Where a cable conduit enters a robot's moving arm, its swivel fitting needs a firm thread. The fitting has an M36 x 1.5 male thread, 9.5 mm long, which passes through a 36.5 mm hole in a 3 mm steel panel. This part sits under the panel. Four M3 studs hang down from the panel on a 50 mm circle round the hole, at 65° to either side of the arm's long axis, toward both ends. They are 17 mm long below the panel, and the two on one side also carry a 1.5 mm cable bracket under their nuts. The conduit tugs and twists with every move of the arm. Lines fill the fitting's 30 mm bore. 500 a year.

Three millimetres of panel would hold only two turns of this thread. A separate ring below gives the fitting the rest of its length: 9.5 - 3 = 6.5 mm, or a little over four turns.

The ring is turned from 6061-T6 and threaded right through in the same chucking, so that the thread stands square to the face on the panel. At 8 mm thick it is deeper than the fitting reaches, so the fitting tightens on the panel and not on the end of the thread. The studs still have 9 mm left for bracket and nuts. The outside of 58 mm leaves 2.3 mm round the four 3.4 mm stud holes, and 5.3 mm of metal lies between them and the thread. The thread keeps the lines' passage as wide as the fitting itself.

The part in FreeCAD (millimetres):

```python
"""Conduit seat. Hangs under the panel, and is threaded through for the swivel."""

import math

import FreeCAD as App
import Part
from FreeCAD import Vector

CLEAR = {3: 3.4, 4: 4.5, 5: 5.5, 6: 6.6, 8: 9}


def circle(d, count, z, x=0, start=0):
    """Spots on a bolt circle."""
    turns = [math.radians(start + 360 * k / count) for k in range(count)]
    return [(x + d / 2 * math.cos(a), d / 2 * math.sin(a), z) for a in turns]


def pairs(spots, z):
    """Spots on both sides of the middle plane."""
    return [(x, s * y, z) for x, y in spots for s in (1, -1)]


CONDUIT_THREAD = 36
SEAT_D, SEAT_H, SEAT_CIRCLE, SEAT_ANGLE = 58, 8, 50, 65


def rod(d, z0, z1, x=0, y=0):
    return Part.makeCylinder(d / 2, z1 - z0, Vector(x, y, z0))


SEAT_HOLES = pairs([circle(SEAT_CIRCLE, 1, 0, start=a)[0][:2] for a in (SEAT_ANGLE, 180 - SEAT_ANGLE)], 0)

seat = rod(SEAT_D, -SEAT_H, 0)
seat = seat.cut(rod(CONDUIT_THREAD, -SEAT_H, 0))
for x, y, z in SEAT_HOLES:
    seat = seat.cut(rod(CLEAR[3], z - SEAT_H, z, x, y))

result = seat
Part.show(result)
```
